Job: guide a floating contact strip on a robot's bumper, two pins to a strip. The strip is pushed in by whatever the robot touches, and springs bring it back.

Measured from the outer face of the fixed lip, outward:
- The lip is 2 mm thick, with a 5.4 mm hole for each pin. The pin slides in it and must not pull out.
- At rest the strip's inner face stands 6 mm out. It is 2 mm thick, has a 3.4 mm hole and is held to the pin by an M3 x 6 screw from outside.
- A coil spring of 6 mm inside diameter surrounds the pin between lip and strip, and pushes with about 1 N.
- Travel is 2.5 mm inward; separate stops take hard knocks.
- Indoor use, no lubrication.
- 1,000 a year.

The pin sets the strip's rest position, so its length under the head is fixed by the stack: 2 mm of lip and 6 mm of gap make 8. A hexagon head, 8 mm across flats and 2 mm thick, bears on the lip's inner face and overlaps the 5.4 mm hole by at least 1.3 all round.

The shank is 5 mm. That leaves 0.4 mm of play in the lip, enough for the strip to tilt a little when it is hit off-centre, and 0.5 mm all round inside the spring. It also leaves 1 mm of wall around the M3 thread. I tap right through, so there is no blind hole to clear of chips.

The head keeps the section of 8 mm hexagon bar, and shank, thread and parting cut are all on one axis, so the pin comes off a bar lathe in one set-up. Stainless 303 cuts freely and slides dry without rusting. A small chamfer leads the end into its hole.

A round, smooth head would let the pin turn with its screw, and leave only a 2 mm rim for pliers to grip. The hexagon takes an 8 mm spanner: hold it from behind the lip while the screw is tightened or undone.

CAD program (CadQuery, mm):

```python
"""Bumper pin.

z = 0 is the underside of the head. At rest it lies on the lip's inner face, 2 mm inward of the brief's datum; +z points outward.
"""

import math

import cadquery as cq

STRIP = 2
PAD_GAP = 6
PIN_D, PIN_HEAD_ACROSS, PIN_HEAD = 5, 8, 2


def turned(profile):
    """Makes a body of revolution; profile lists (diameter, z)."""
    return (
        cq.Workplane("XZ")
        .polyline([(d / 2, z) for d, z in profile])
        .close()
        .revolve(360, (0, 0, 0), (0, 1, 0))
    )


PIN_LONG = STRIP + PAD_GAP
PIN_PROFILE = [(PIN_D, 0), (PIN_D, PIN_LONG - 0.3), (PIN_D - 0.6, PIN_LONG)]

head = (
    cq.Workplane("XY")
    .polygon(6, PIN_HEAD_ACROSS / math.cos(math.pi / 6))  # the bar's own hexagon, for a spanner
    .circle(3 / 2)
    .extrude(-PIN_HEAD)
)
pin = turned([(3, 0), *PIN_PROFILE, (3, PIN_LONG)]).union(head)

result = pin
```
